A connector box sits astride a robot's round base drum, and each of its two open ends has to be closed. The box must hold purge air at 300 Pa in a booth with solvent mist.

The drum is 280 mm in diameter; take its axis as zero. The box's wall is a U of 4 mm aluminium sheet, open toward the drum. Inside, it is 212 mm wide, its top lies 252 mm from the axis, and its two corners have a 4 mm radius. The sides come down to the drum, about 92 mm above its axis. The end piece must lie inside the U, flush with its edge, and join both wall and drum without a leak. Nothing else is fixed to it, but one of the two ends lies on the robot's foot plate, which covers its outer face from the drum out to 210 mm from the axis. We need 300 a year, two for each of 150 robots.

Only air pressure acts here: 300 Pa on some 0.027 m² is about 8 N. What matters is a tight weld to two neighbours. So this is a flat laser-cut plate of 5052-H32, 4 mm thick like the wall, so that both edges take the weld's heat alike.

It is 211.8 mm wide and its top edge lies 251.9 mm from the axis, which leaves 0.1 mm all round for fitting. The two top corners have the 4 mm radius of the wall's bends. The lower edge is an arc of 140.1 mm radius that sits over the drum.

Run right down to the drum, both legs would end in points, which burn away under the torch. I stop them about 4 mm short, so that each tip is some 3 mm wide and the weld closes the corner. On the end that lies on the foot plate, the weld is run from inside the box all the way round, before the other end goes in; if it changed sides where the foot plate stops, air would leak through the gap behind it. The plate has no holes and no bends, and the same piece fits both ends.

CAD program (FreeCAD, mm):

```python
"""Box end. The origin is on the drum's axis, and the box's top lies toward -X."""

import math
import FreeCAD as App
import Part
from FreeCAD import Vector

WELD_GAP = 0.1  # left open at each welded edge; the weld itself isn't drawn
DRUM_R = 140
BOX_HALF = 110
BOX_TOP = -256
BOX_T = 4
BOX_BEND = 4
BOX_ROOT = -math.sqrt((DRUM_R + WELD_GAP) ** 2 - (BOX_HALF - BOX_T) ** 2)

x_min = BOX_TOP + BOX_T + WELD_GAP
half_width = BOX_HALF - BOX_T - WELD_GAP

part = Part.makeBox(BOX_ROOT - BOX_TOP - BOX_T - 4, 2 * half_width, BOX_T, Vector(x_min, -half_width, 0))
corners = [
    e for e in part.Edges
    if e.CenterOfMass.x < x_min + 0.01 and e.BoundBox.ZLength > BOX_T / 2
]
part = part.makeFillet(BOX_BEND, corners)
part = part.cut(Part.makeCylinder(DRUM_R + WELD_GAP, BOX_T + 2, Vector(0, 0, -1)))

result = part
Part.show(result)
```
